The USB, battery and motor cables of a rover controller enter through this wall, which stands between acrylic side walls 60 mm apart. Positions are (x, height) from the middle of its foot, seen from the front of the box. Plugs pass to sockets on boards inside: USB-B, 11.5 x 10.5 mm, at (11.4, 10.1); battery, 11 mm round, at (-19, 27.7); motors, 16 x 11.1 mm, at (2, 26.8). A toggle switch with an M6 bush sits at (12, 42); its washer has a 2 mm wide tab 6.4 mm above the bush's centre. An unused barrel jack behind (-19, 11.1) must stay out of reach of a 5.5 mm plug. About 1.6 W of heat needs cool air let in low down. The base has 10.3 x 3.3 mm slots, 3 mm deep, at x -15 and 20. The lid, top at 58, has a tab 10 x 3 mm at the middle. We build 500 a year.

Since the sockets sit on boards, the wall needs only clearance for the plugs and can be plain 3 mm acrylic, laser cut and cemented in. It measures 60 x 58 mm.

The openings are 13 x 12 mm for USB, 12.5 mm round for the battery and 17 x 12 mm for the motors. The last leaves about 0.5 mm round the plug, so a knocked plug leans on the wall and spares its socket. The thinnest web between plug openings is 4.6 mm.

Four upright slots, 3 x 12 mm, let in air through 136 mm². They lie in front of the unused jack, and a 5.5 mm plug can't pass them. The toggle has a 6.3 mm hole, and a 2.4 mm hole above it takes the washer's tab, which keeps the switch from turning.

The two foot tabs follow the uneven base slots, so the wall can't go in back to front. A notch 10.3 x 3 mm takes the lid's tab.

The part in FreeCAD (millimetres):

```python
"""Rear wall."""

import FreeCAD as App
import Part
from FreeCAD import Vector

SHEET = 3
INSIDE_W = 60
BOX_H = 58  # above the base
TAB = 10
PLAY = 0.3  # of a tab in its slot and of a neck in its hole
REAR_TABS = (-15, 20)  # uneven, so that the wall goes in one way only
PCB = 1.6
UNO = (68.6, 53.4)
UNO_USB_Y = 38.1
SPACER_H = 3  # under the Uno, and under the driver
STANDOFF_H = 15
UNO_Z = SHEET + SPACER_H
SHIELD_Z = UNO_Z + PCB + STANDOFF_H
SHIELD_TOP = SHIELD_Z + PCB
MOUTH_Y = 38.3
JACK_FRONT = 13.7
JACK_AXIS = 6.5
BATTERY_AT = (-19, MOUTH_Y - JACK_FRONT)
MOTOR_FRONT = 8
MOTOR_PLUG = (16, 9.3, 11.1)
MOTOR_AT = (2, MOUTH_Y - MOTOR_FRONT)
USB_OPENING = (13, 12)  # passes the body of a USB-B plug
OPENING_Z = UNO_Z + PCB + 5.5
BATTERY_OPENING = 12.5  # passes the body of a 5.5 x 2.1 barrel plug
MOTOR_OPENING = (17, 12)  # close round the motor plug, which leans on its edge if it is knocked
VENT, VENT_X, VENT_PITCH, VENTS = (12, 3), -13, 6, 4  # air comes in here and leaves by the lid; no plug passes them to the Uno's own jack
TOGGLE_AT = (12, 45)
TOGGLE_BUSH = 6
TOGGLE_TAB, TOGGLE_TAB_HOLE = 6.4, 2.4  # the tab of its washer, above the bush, keeps it from turning


def wall_outline(width, height, tabs, notch):
    """A wall that stands on y = 0, with tabs below it and, if asked, a notch for the lid."""
    points = [(-width / 2, 0)]
    for x in sorted(tabs):
        points += [(x - TAB / 2, 0), (x - TAB / 2, -SHEET), (x + TAB / 2, -SHEET), (x + TAB / 2, 0)]
    points += [(width / 2, 0), (width / 2, height)]
    if notch:
        half = (TAB + PLAY) / 2
        points += [(half, height), (half, height - SHEET), (-half, height - SHEET), (-half, height)]
    points += [(-width / 2, height), (-width / 2, 0)]
    return Part.Face(Part.makePolygon([Vector(x, y, 0) for x, y in points]))


def rounded_opening(x, y, width, height, radius):
    """A cutter with rounded corners, centred on x, y."""
    box = Part.makeBox(width, height, SHEET, Vector(x - width / 2, y - height / 2, 0))
    corners = [e for e in box.Edges if e.BoundBox.ZLength > SHEET / 2]
    return box.makeFillet(radius, corners)


def upright_slot(x, y, length, width):
    """A cutter with round ends, centred on x, y and long in y."""
    r = width / 2
    low, high = y - length / 2 + r, y + length / 2 - r
    wire = Part.Wire([
        Part.LineSegment(Vector(x + r, low, 0), Vector(x + r, high, 0)).toShape(),
        Part.Arc(Vector(x + r, high, 0), Vector(x, high + r, 0), Vector(x - r, high, 0)).toShape(),
        Part.LineSegment(Vector(x - r, high, 0), Vector(x - r, low, 0)).toShape(),
        Part.Arc(Vector(x - r, low, 0), Vector(x, low - r, 0), Vector(x + r, low, 0)).toShape(),
    ])
    return Part.Face(wire).extrude(Vector(0, 0, SHEET))


def round_opening(x, y, diameter):
    """A round cutter, centred on x, y."""
    return Part.makeCylinder(diameter / 2, SHEET, Vector(x, y, 0))


outline = wall_outline(INSIDE_W, BOX_H, REAR_TABS, notch=True)
wall = outline.extrude(Vector(0, 0, SHEET))

openings = [rounded_opening(UNO_USB_Y - UNO[1] / 2, OPENING_Z - SHEET, *USB_OPENING, 1)]
for i in range(VENTS):
    x = VENT_X + (i - (VENTS - 1) / 2) * VENT_PITCH
    openings.append(upright_slot(x, OPENING_Z - SHEET, *VENT))
openings += [
    round_opening(BATTERY_AT[0], SHIELD_TOP + JACK_AXIS - SHEET, BATTERY_OPENING),
    rounded_opening(MOTOR_AT[0], SHIELD_TOP + MOTOR_PLUG[2] / 2 - SHEET, *MOTOR_OPENING, 1),
    round_opening(TOGGLE_AT[0], TOGGLE_AT[1] - SHEET, TOGGLE_BUSH + PLAY),
    round_opening(TOGGLE_AT[0], TOGGLE_AT[1] + TOGGLE_TAB - SHEET, TOGGLE_TAB_HOLE),
]
for opening in openings:
    wall = wall.cut(opening)

result = wall
Part.show(result)
```
